- This rail ties the front ends of a shallow drawer's two sides together and backs its visible front.
- Heights count from the surface that the drawer slides on, x from the drawer's middle.
- The sides have end rebates 10 mm long; between the bottoms of these there are 435 mm.
- The drawer front, 11 mm thick, lies against the rail and ends at 15.5 mm. It has pilots for 2.5 mm screws at x = ±140, height 10.9 mm, 6.5 mm deep.
- The floor's top is at 4 mm, and its front edge should be carried here.
- A 2 mm glass plate lies on the floor. Its front edge must be held down by 3 mm or more of overlap, and is pushed in from behind.
- Pull from the drawer front: up to 20 N.
- One per drawer: 1,500 a year.

Two jobs meet at this rail's lower edge: it holds the glass down, and the floor is glued to it. I make it of cedar, 435 x 10 x 11.5 mm, standing on the floor's top. A step 4 mm deep and 2.3 mm high along the inner lower edge covers the glass with 0.3 mm of height to spare. The other 6 mm of the underside is left for gluing the floor.

The step's back face is also the stop for the plate, which slides 4 mm under.

Screws 2.5 mm thick and 16 mm long go forward through the rail and bite 6 mm into the drawer front. Their holes are 2.7 mm across, midway up the wood that remains above the step. The countersinks are 5 mm wide, so the heads don't stand out into the drawer.

The step runs right through, so one router pass cuts it.

CAD program (FreeCAD, mm):

```python
"""Drawer front rail.

z = 0 lies 3 mm below the surface that the drawer slides on.
y = 0 is the rail's inner face, and y runs forward.
"""

import FreeCAD as App
import Part
from FreeCAD import Vector

WIDTH = 466
WALL = 11
SILL = 19                                   # underside of the front wall
FIT = 0.3
PLY = 3
PLAY = 0.5
INNER_W = WIDTH - 2 * WALL
RAIL = 10
DRAWER_W = INNER_W - 2 * PLAY
DRAWER_TOP = SILL - PLAY
DRAWER_REBATE = 7
GLASS = 2
GLASS_GROOVE = 4                            # in sides and front rail; the glass slides out under the back rail
FLOOR_PLAY = 1                              # under the floor, which sags with the glass on it
CROSS_L, FLOOR_TOP = DRAWER_W - 2 * (WALL - DRAWER_REBATE), 2 * PLY + FLOOR_PLAY
GROOVE_TOP = FLOOR_TOP + GLASS + FIT
FIX_X, FIX_Z = 140, (GROOVE_TOP + DRAWER_TOP) / 2  # screws behind the drawer front
DRAWER_SCREW = (2.5, 16)
CLEAR = 0.2

SIDES = (-1, 1)

corner = Vector(-CROSS_L / 2, 0, FLOOR_TOP)
groove = Part.makeBox(CROSS_L, GLASS_GROOVE, GROOVE_TOP - FLOOR_TOP, corner)

rail = Part.makeBox(CROSS_L, RAIL, DRAWER_TOP - FLOOR_TOP, corner).cut(groove)
for s in SIDES:
    pos = Vector(s * FIX_X, 0, FIX_Z)
    hole = Part.makeCylinder((DRAWER_SCREW[0] + CLEAR) / 2, RAIL, pos, Vector(0, 1, 0))
    countersink = Part.makeCone(DRAWER_SCREW[0], 0, DRAWER_SCREW[0], pos, Vector(0, 1, 0))
    rail = rail.cut(hole).cut(countersink)

result = rail
Part.show(result)
```
